A delivery robot's powered lid turns on a shaft hidden under the fixed rear part of the roof. Two arms carry the lid. Measure from the shaft's axis, forward and up, with the lid shut.

1. The shaft is 12 mm, with a flat 2 mm deep that faces up.
2. The lid's plate has its underside 12.5 up, with M4 threads 100 and 270 forward.
3. The fixed roof ends 53 forward, between 19.5 and 22 up. A soft seal on that edge reaches 4 mm further and may be brushed.
4. The lid opens 90 degrees, front upward, and then stands above the fixed roof.
5. The drive's clutch slips at 12 N m. If the lid jams, one arm may take all of it.
6. 80 a year, in damp air.

The fixed roof's corner is √(53² + 22²) = 57.4 mm from the shaft. A straight arm would hit it, so this one drops from the shaft, turns a quarter circle below it and comes up ahead of the edge. The curve's inner radius is 61, so it swings round the corner with 3.6 mm to spare.

From there it runs level under the lid's plate, with a vertical 4.5 mm hole for each M4 screw.

It is flat, so it is laser-cut from 8 mm 6061-T6 and then drilled. The arm is 16 mm deep. Its weakest section is at the first screw hole, where 3.5 of the 8 mm remain. Even the full 12 N m there gives 12,000 / (3.5 x 16² / 6) = 80 MPa, a third of yield.

The hub's bore has a flat to match the shaft's, which carries the torque. An M5 set screw from above presses on the flat and takes up the play, so the lid does not rattle.

The part in build123d (millimetres):

```python
"""Gooseneck. It swings round the edge of the roof as the lid opens.

x runs forward and y up from the shaft's axis, so FORE points up here and AFT down.
LID_PIN, ROOF_Z, ARM_END and ARM_SCREWS are measured from the robot's origin, 50 behind the shaft and 785 below it.
"""

from build123d import *

BOX_WALL = 2.5
ROOF_Z = 807
LID_PIN = (50, 785)
LID_SHAFT_D = 12
LID_FLAT = 2
ARM_T = 8
ARM_W = 16
ARM_R = 61
ARM_HUB_R = 14
ARM_END = 340
ARM_SCREWS = (150, 320)
LID_PLATE_T = 5
LID_BOND = 2  # a bed of elastic adhesive, on which the lid grows and shrinks over its plate
LID_PLATE_Z = ROOF_Z - BOX_WALL - LID_BOND - LID_PLATE_T
CLEAR = {3: 3.4, 4: 4.5, 5: 5.5, 6: 6.6, 8: 9}  # ISO 273 medium
FORE = (0, 1, 0)
AFT = (0, -1, 0)
CUT, KEEP = Mode.SUBTRACT, Mode.INTERSECT


def facing(at, way, x_dir=None):
    """The place of a piece whose z axis points that way."""
    return Plane(at, x_dir=x_dir, z_dir=way).location


def outline(*corners):
    """A sketch through corners (u, v) or (u, v, radius)."""
    if sum(a[0] * b[1] - a[1] * b[0] for a, b in zip(corners, corners[1:] + corners[:1])) < 0:
        corners = corners[::-1]
    with BuildSketch() as sketch:
        Polygon(*[corner[:2] for corner in corners], align=None)
        for u, v, radius in (corner for corner in corners if len(corner) == 3):
            fillet(sketch.vertices().sort_by_distance((u, v, 0))[0], radius)
    return sketch.sketch


def panel(u0, u1, v0, v1, radius=0):
    return outline(*[(u, v, radius) if radius else (u, v) for u, v in ((u0, v0), (u1, v0), (u1, v1), (u0, v1))])


def boss(d, at, way, length, mode=Mode.ADD):
    with Locations(facing(at, way)):
        Cylinder(d / 2, length, align=(Align.CENTER, Align.CENTER, Align.MIN), mode=mode)


def hole(d, at, way, depth):
    boss(d, at, way, depth, CUT)


top, half = LID_PLATE_Z - LID_PIN[1], ARM_W / 2
with BuildPart() as arm:
    with BuildSketch() as side:
        Circle(ARM_R + ARM_W)
        Circle(ARM_R, mode=CUT)
        add(panel(-half, ARM_END, -ARM_END, top), mode=KEEP)
        add(panel(-half, half, -ARM_R - half, 0))
        add(panel(ARM_R + half, ARM_END - LID_PIN[0], top - ARM_W, top))
        Circle(ARM_HUB_R)
        fillet(side.vertices(), 4)
    extrude(amount=ARM_T)
    with BuildSketch():  # the flat carries the torque; the set screw takes up its play
        Circle(LID_SHAFT_D / 2 + 0.1)
        add(panel(-ARM_HUB_R, ARM_HUB_R, -ARM_HUB_R, LID_SHAFT_D / 2 - LID_FLAT + 0.1), mode=KEEP)
    extrude(amount=ARM_T, mode=CUT)
    hole(5, (0, 0, ARM_T / 2), FORE, ARM_HUB_R)
    for y in ARM_SCREWS:
        hole(CLEAR[4], (y - LID_PIN[0], top, ARM_T / 2), AFT, ARM_W)

result = arm.part
```
